Needed: a cross member for the back of a welded steel C-frame, 400 a year. One goes at the foot of the two rear posts and one at their head, to stop the frame swaying sideways. The posts' inner faces are 416 mm apart. A 300 N sideways push on the machine's head brings about 25 N·m into each corner, in the plane of the member.

The lower one also carries two units on its rear side. Seen from the front, with the datum at mid-span on the lower edge: a 0.6 kg vibrator controller, 108 mm deep, with M4 threads at x = 105 and 145, heights 25 and 75; and a 0.3 kg air regulator with M4 threads at x = 174 and 198, height 75. Screws come from the front. Vans give 5 g bumps. Cables and a parts hopper pass through the opening between the two members, so keep each under 130 mm high.

The sway load lies in the plane of the member, so a flat sheet on edge does the work. I make it 100 mm high and 2 mm thick in S235: 25,000 / (2 × 100² / 6) = 7.5 MPa. Its length is the 416 mm between the posts, and it is welded to them.

Laser cutting gives outline and holes in one step, with no bend. Six 4.5 mm holes take the M4 screws of the two units. In a 5 g bump the controller, hanging about 54 mm behind, puts 0.6 × 49 × 0.054 = 1.6 N·m on the sheet. That twists it with about 10 MPa, so no stiffening fold is needed.

The upper member has nothing to carry, but I leave the holes in. One cut pattern then serves both places, and nobody can weld the wrong one in at the bottom.

The model, in FreeCAD:

```python
"""Rear rail."""

import FreeCAD as App
import Part
from FreeCAD import Vector


def pairs(x, *ys):
    """Places left and right of the middle."""
    return [(side * x, y) for y in ys for side in (-1, 1)]


def shifted(points, x, y):
    return [(p[0] + x, p[1] + y) for p in points]


CLEAR = {2.5: 2.9, 3: 3.4, 4: 4.5, 5: 5.5, 6: 6.6}  # ISO 273 medium clearance holes
WIDTH = 500
POST = 40
SKIN_T = 2
RAIL_T = 2
POST_X = WIDTH / 2 - SKIN_T - POST / 2
POST_IN = POST_X - POST / 2
RAIL_H = 100
SHAKER_BOX_AT = (125, 50)
SHAKER_BOX_SCREWS = pairs(20, -25, 25)
REGULATOR_AT = (186, 75)
REGULATOR_SCREWS = pairs(12, 0)


def holes(points, d, depth):
    """Round cutters that go up from z = 0."""
    return [Part.makeCylinder(d / 2, depth, Vector(x, y, 0)) for x, y in points]


def make_rear_rail():
    rail = Part.makeBox(2 * POST_IN, RAIL_H, RAIL_T, Vector(-POST_IN, 0, 0))
    screws = shifted(SHAKER_BOX_SCREWS, *SHAKER_BOX_AT) + shifted(REGULATOR_SCREWS, *REGULATOR_AT)
    return rail.cut(holes(screws, CLEAR[4], RAIL_T))


result = make_rear_rail()
Part.show(result)
```
